Two disc brushes of 406 mm scrub under a floor machine; this part carries and covers them. Zero is midway between the brush axes, on the gearboxes' seats; y runs rearward, z up.

The gearboxes stand at x ±205, each with a 50 mm pilot and four M8 screws from below on a 104 mm circle. Peak torque is 35 N·m each. The brush discs' outer edges lie at z -70.5, their raised middles at -38.5 and the hubs' tops at -20.5. The part rocks on a fore-and-aft pin at z 24.8, in two flanged bushes of 23 mm outside; their seats' end faces are at y 23.5 and 81.5. Steel feet over x ±33 to 46 and y ±30 have their undersides at z 10 and must stop the rocking at 3.1°. Two M8 water nozzles enter at x ±94, y 0, and a valve takes M5 screws at x 122, y 61 and 89. A rubber skirt goes round each brush. Detergent and kerb knocks are normal. 150 a year.

A cover, two motor seats and a pivot in one stiff piece point to a casting. At 150 a year a sand pattern pays, and a die would not. A356 casts well and keeps the deck light enough to lift. Alkaline detergent attacks bare aluminium, so the deck is painted, all but its machined faces and bores.

The shape is two round pans of 222 mm radius that meet in a waist rounded at 50 mm. It is cast open side down over one core, with 1.5° of draft and 10 mm walls. Inside the rim there is 9 mm round the brush, and the rim ends 14 mm above the discs' edges. The round outside lets each skirt lie flat under five M5 screws.

The gearbox seats stand 2 mm proud, so they are milled and not the whole top. The pivot's boss is 40 mm wide, and its ends are milled to 58 mm for the bushes' flanges. Two pads end 2.5 mm under the steel feet, which gives the 3.1°. Their tops must be milled along with the seats, from 2 mm of stock on the pattern: left as cast, 1 mm of error in their height would move the stop by 1.3°.

CAD program (FreeCAD, mm):

```python
"""Deck plate.

The origin here lies on the floor under the machine's rear axle; the brief's zero is at (0, -400, 172.5)."""

import math
import FreeCAD as App
import Part
from FreeCAD import Vector

T12 = 12.7
T6 = 6.35
CLEAR = {3: 3.4, 4: 4.5, 5: 5.5, 6: 6.6, 8: 9, 10: 11}  # ISO 273 clearance holes
SIDES = (1, -1)  # left, right
LEFT = Vector(1, 0, 0)
REAR = Vector(0, 1, 0)
UP = Vector(0, 0, 1)
FAR = 2000  # past the whole machine
CHASSIS_Z = 310
LINK = 200
LUG_TOP = 40
TOWER_FOOT = -87.5
DECK_LIFT, SQUEEGEE_LIFT = Vector(0, -600, CHASSIS_Z - LUG_TOP), Vector(0, 10, 182)
BRUSH_X = 205
DECK_R = 222
DECK_Y, DECK_TOP, DECK_WALL, DECK_PAD = DECK_LIFT.y + LINK, 172.5, 10, 2  # DECK_TOP: the gearboxes' seats, which stand on pads
DECK_SKIN, DECK_SHOULDER, DECK_WAIST, DECK_DRAFT = DECK_TOP - DECK_PAD, 25, 50, 1.5
DECK_Z = DECK_SKIN - DECK_WALL  # the deck scrubs by its own weight, some 42 kg
RIM_Z = 116
SKIRT_SCREW_Z = 135
BRUSH_MOTOR_PCD = 104
BRUSH_PILOT = 50
SPOT_FACE_D, SPOT_FACE_Z = 16, DECK_Z + 1.5  # seats for the heads of the gearboxes' screws, under the deck
NOZZLE_XY, VALVE_Y, SEAT_PAD = (94, DECK_Y), DECK_Y + 75, 130
ROLL_GAP = 2.5
ROLL_BUSH = 23
ROLL_D = 38.1
ROLL_LENGTH = 58
ROLL_SLOT = 16
ROLL_COLLAR, ROLL_FLANGE, ROLL_FLOAT = 3, 1.5, 0.6  # the pin's collar, the bushes' flanges and the end float
CARRIER_Z = SQUEEGEE_LIFT.z + TOWER_FOOT - ROLL_GAP - T6
ROLL_RISE, YOKE_Y = math.sqrt(ROLL_D ** 2 - ROLL_SLOT ** 2) / 2, SQUEEGEE_LIFT.y + LINK + 6  # ROLL_RISE: how far the pin lies above the tops of the pads
ROLL_Z, ROLL_Y = CARRIER_Z + T6 + ROLL_RISE, YOKE_Y + T12 + ROLL_COLLAR + ROLL_FLOAT / 2 + ROLL_FLANGE
DECK_YOKE = DECK_LIFT - SQUEEGEE_LIFT  # from the squeegee's pivot, worked out above, to the deck's, which is alike
ROLL_BOSS, ROLL_PAD = (20, 2), (38, 60, 70)  # on the deck: the boss's half width and the stock on its ends, and the pads under the steel feet


def circle_of(diameter, count=4, start=45, about=(0, 0)):
    """Points spread evenly on a pitch circle."""
    turns = [math.radians(start + 360 * k / count) for k in range(count)]
    return [(about[0] + diameter / 2 * math.cos(a), about[1] + diameter / 2 * math.sin(a)) for a in turns]


def holes(points, diameter, start=-FAR, end=FAR):
    """Upright cylinders that cut round holes."""
    return [Part.makeCylinder(diameter / 2, end - start, Vector(x, y, start)) for x, y in points]


def bores(table, depth=12):
    """Cylinders that cut the holes of a table (place, diameter) through one wall."""
    return [Part.makeCylinder(d / 2, depth + 10, Vector(0, 0, -depth)).transformed(place.toMatrix()) for place, d in table]


def at(x, y, z=0, turn=0):
    """A place at a point, turned about the z axis."""
    return App.Placement(Vector(x, y, z), App.Rotation(UP, turn))


def on_arc(radius, degrees, z=0):
    """A place on a circle about the z axis, so many degrees from +y, facing outward."""
    return at(0, 0, 0, degrees) * App.Placement(Vector(0, radius, z), App.Rotation(LEFT, -90))


VALVE = at(NOZZLE_XY[0], VALVE_Y, DECK_SKIN, 90)
VALVE_SCREWS = [(u, -28) for u in (-14, 14)]
NOZZLES = [at(s * NOZZLE_XY[0], NOZZLE_XY[1], DECK_SKIN) for s in SIDES]
ROLL = Vector(0, ROLL_Y, ROLL_Z)
DECK_ROLL, DECK_STOP_Z = DECK_YOKE + ROLL, DECK_LIFT.z + TOWER_FOOT - ROLL_GAP
SHROUDS = [at(s * BRUSH_X, DECK_Y, 0, -90 * s) for s in SIDES]
SKIRT_SCREWS = [on_arc(DECK_R, 60 * k, SKIRT_SCREW_Z) for k in range(-2, 3)]


def deck_plan(inset, z):
    """The outline of the two pans and their waist, moved inward by inset."""
    radius, waist, reach = DECK_R - inset, DECK_WAIST + inset, DECK_R + DECK_WAIST
    waist_y = math.sqrt(reach ** 2 - BRUSH_X ** 2)
    x, y = BRUSH_X * waist / reach, waist_y * radius / reach  # where the arcs meet
    arcs = [
        ((x, -y), (BRUSH_X + radius, 0), (x, y)),
        ((x, y), (0, waist_y - waist), (-x, y)),
        ((-x, y), (-BRUSH_X - radius, 0), (-x, -y)),
        ((-x, -y), (0, waist - waist_y), (x, -y)),
    ]
    return Part.Wire([Part.Arc(*(Vector(u, DECK_Y + v, z) for u, v in arc)).toShape() for arc in arcs])


def deck_form(wall=0):
    """Two round pans that meet in a waist."""
    top = DECK_SKIN - wall
    draft = (top - RIM_Z) * math.tan(math.radians(DECK_DRAFT))
    pan = Part.makeLoft([deck_plan(wall, RIM_Z), deck_plan(wall + draft, top)], True, True)
    return pan.makeFillet(DECK_SHOULDER - wall, [e for e in pan.Edges if abs(e.CenterOfMass.z - top) < 0.1])


def foot_plan(x, inset, z):
    """The rounded outline of a pad under a steel foot, moved inward by inset."""
    inner, outer, length = ROLL_PAD
    radius = 6
    u, v = (outer - inner) / 2 - radius, length / 2 - radius
    arcs = [
        Part.makeCircle(radius - inset, Vector(x + i * u, DECK_Y + j * v, z), UP, 90 * k, 90 * k + 90)
        for k, (i, j) in enumerate([(1, 1), (-1, 1), (-1, -1), (1, -1)])
    ]
    edges = []
    for arc, after in zip(arcs, arcs[1:] + arcs[:1]):
        edges += [arc, Part.makeLine(arc.Vertexes[-1].Point, after.Vertexes[0].Point)]
    return Part.Wire(edges)


def roll_boss():
    """The boss for the roll pin, with stock on its ends."""
    (radius, ends), axis = ROLL_BOSS, DECK_ROLL
    top = axis.z + radius
    y = axis.y - ROLL_LENGTH
    corners = [(radius + 2, DECK_SKIN), (radius, top), (-radius, top), (-radius - 2, DECK_SKIN)]
    front = Part.makePolygon([Vector(u, y, v) for u, v in corners + corners[:1]])
    boss = Part.Face(front).extrude(REAR * (3 * ROLL_LENGTH))
    boss = boss.makeFillet(12, [e for e in boss.Edges if abs(e.CenterOfMass.z - top) < 0.1 and abs(e.CenterOfMass.x) > 1])
    corners = [
        (axis.y - ends - 1.5, DECK_SKIN),
        (axis.y + ROLL_LENGTH + ends + 1.5, DECK_SKIN),
        (axis.y + ROLL_LENGTH + ends, top + 1),
        (axis.y - ends, top + 1),
    ]
    side = Part.makePolygon([Vector(-2 * radius, u, v) for u, v in corners + corners[:1]])
    return boss.common(Part.Face(side).extrude(LEFT * (4 * radius)))


def deck_casting(stock=0):
    """The outside of the deck before it is machined, with so much stock on its seats."""
    inner, outer, length = ROLL_PAD
    slope = math.tan(math.radians(10))
    seat, foot = DECK_PAD + stock, DECK_STOP_Z - DECK_SKIN
    parts = [roll_boss()]
    for s in SIDES:
        parts.append(Part.makeCone(SEAT_PAD / 2, SEAT_PAD / 2 - seat * slope, seat, Vector(s * BRUSH_X, DECK_Y, DECK_SKIN)))
        x = s * (inner + outer) / 2
        parts.append(Part.makeLoft([foot_plan(x, 0, DECK_SKIN), foot_plan(x, foot * slope, DECK_STOP_Z)], True, True))
    deck = deck_form().multiFuse(parts).removeSplitter()
    # the feet of the pads and the boss are the inner wires of the deck's top
    skin = [f for f in deck.Faces if abs(f.CenterOfMass.z - DECK_SKIN) < 0.1][0]
    feet = [e for w in skin.Wires if not w.isSame(skin.OuterWire) for e in w.Edges]
    return deck.makeFillet(2, feet)


deck = deck_casting().cut(deck_form(DECK_WALL))
for side, shroud in zip(SIDES, SHROUDS):
    screws = circle_of(BRUSH_MOTOR_PCD, about=(side * BRUSH_X, DECK_Y))
    deck = deck.cut(holes([(side * BRUSH_X, DECK_Y)], BRUSH_PILOT + 0.2))
    deck = deck.cut(holes(screws, CLEAR[8]))
    deck = deck.cut(holes(screws, SPOT_FACE_D, end=SPOT_FACE_Z))
    deck = deck.cut(bores([(shroud * place, 5) for place in SKIRT_SCREWS]))
deck = deck.cut(bores([*((place, 8) for place in NOZZLES), *((VALVE * at(*p), 5) for p in VALVE_SCREWS)], DECK_WALL + 2))
deck = deck.cut(Part.makeCylinder(ROLL_BUSH / 2, ROLL_LENGTH, DECK_ROLL, REAR))
for y in (DECK_ROLL.y - 8, DECK_ROLL.y + ROLL_LENGTH):  # the boss's ends are milled for the bushes' flanges
    deck = deck.cut(Part.makeBox(2 * (ROLL_BOSS[0] + 5), 8, FAR - DECK_TOP, Vector(-ROLL_BOSS[0] - 5, y, DECK_TOP)))

result = deck.removeSplitter()
Part.show(result)
```
